The runner that one side of a spraying drone lands on. Measure from its middle, along its length.

Two legs stand on it at ±48 mm. Each is joined by a moulded tee, 28 mm long, that closes round a 20 mm bar or tube and is pinned by an M4 bolt across it, 21° from level. A rubber sleeve, 125 mm long, pushes on at each side from 64 mm outward, and a rubber plug closes each end, reaching 12 mm into an 18 mm bore.

The full aircraft weighs up to 27.7 kg. In a 2 g landing this side takes half, 272 N, and one end may touch first. It stands in mud, stubble and chemical run-off. Make 600 a year, cheaply; crews will want spares.

The tees need a 20 mm round and the plugs an 18 mm bore, so 20 x 1 mm tube in 6061 fits both as it comes. It is sawn, drilled in a jig and lacquered, with no tooling beyond the jig.

The sleeves end at 64 + 125 = 189 mm. I cut the tube to 390 mm, which leaves 6 mm showing beyond each.

The worst case is all 272 N on one end. From there to the tee's edge is 195 - 62 = 133 mm, so the moment is 36 N m. On a section modulus of 270 mm³ that is 134 MPa, about half of the yield strength.

The two 4.2 mm holes for the M4 bolts go through both walls at ±48 mm. They lie 21° from level, near the neutral axis for a landing load, and inside the tees.

CAD program (OpenSCAD, mm):

```openscad
// Skid. The tube runs along z from one end at z = 0, so the middle that the brief measures from is at z = 195.

$fn = 96;

LEG_D = 20;
LEG_WALL = 1;
LEG_Y = 48;
SKID_L = 390;
BOLT_HOLE = 4.2;
SIDES = [-1, 1];
eps = 0.01;


module ring(outside, inside, height) {
    difference() {
        cylinder(d = outside, h = height);
        translate([0, 0, -eps])
            cylinder(d = inside, h = height + 2 * eps);
    }
}


module gear_tube(length, across_x) {
    difference() {
        ring(LEG_D, LEG_D - 2 * LEG_WALL, length);
        for (z = across_x)
            translate([-LEG_D, 0, z])
                rotate([0, 90, 0])
                    cylinder(d = BOLT_HOLE, h = 2 * LEG_D);
    }
}


SKID_BOLTS = [for (s = SIDES) SKID_L / 2 + s * LEG_Y];

gear_tube(SKID_L, SKID_BOLTS);
```
